Eight cables, up to 6 mm thick and bundled within 30 mm, cross an open slot between two steel decks of a robot. They need a sleeve that keeps them off the cut edges and out of sight. The decks are 6 mm thick and 23 mm apart, each with a 40 mm hole on the same axis. A 2 mm sheet with a 46 mm hole lies on the lower deck.

The sleeve is put in before the upper deck comes down and mustn't come loose afterwards. A laser scanner works in the same slot, though this spot is behind its field of view. Dust and a damp cloth can get in. There is no load beyond the cables' own pull. One goes into each robot, 200 a year.

The two decks can hold the sleeve themselves, without screws or glue. Its ends have a diameter of 39.6 mm and stand in the 40 mm holes, flush with the decks' far faces, which makes it 35 mm long. Between the decks it thickens to 45 mm over 22.8 mm. That shoulder is too big for either hole, so the sleeve is trapped with 0.2 mm of play and can't clamp before the decks seat. It still passes the hole in the sheet, which is glued to the lower deck.

The bore is 34 mm, so the bundle has 2 mm to spare all round, and the wall at the ends is 2.8 mm. All edges there are chamfered by 0.5 mm, to lead the sleeve into the holes and spare the cables.

At 200 a year it is simply turned from black acetal rod. Acetal cuts cleanly, doesn't mind moisture and insulates where a cable might chafe. A mould would never pay for itself on so few.

The model, in build123d:

```python
"""Harness duct."""

from build123d import *

DECK_T, LIDAR_DECK_Z, UPPER_DECK_Z = 6, 246, 275
LIDAR_DECK_TOP = LIDAR_DECK_Z + DECK_T
SLOT_H = UPPER_DECK_Z - LIDAR_DECK_TOP
DUCT_D = 45
DUCT_HOLE = 40
DUCT_BORE = 34
DUCT_PLAY = 0.4
LEAD_IN = 0.5


def tube(inside, outside, z0, z1, edge=0.0):
    """A ring; with edge, its four corners are chamfered."""
    with BuildSketch(Plane.XZ) as section:
        with Locations(((inside + outside) / 4, (z0 + z1) / 2)):
            Rectangle((outside - inside) / 2, z1 - z0)
        if edge:
            chamfer(section.vertices(), edge)
    revolve(section.sketch, Axis.Z)


with BuildPart() as duct:
    tube(DUCT_BORE, DUCT_HOLE - DUCT_PLAY, -DECK_T, SLOT_H + DECK_T, LEAD_IN)
    tube(DUCT_BORE + 2, DUCT_D, 0, SLOT_H - DUCT_PLAY / 2)

result = duct.part
```
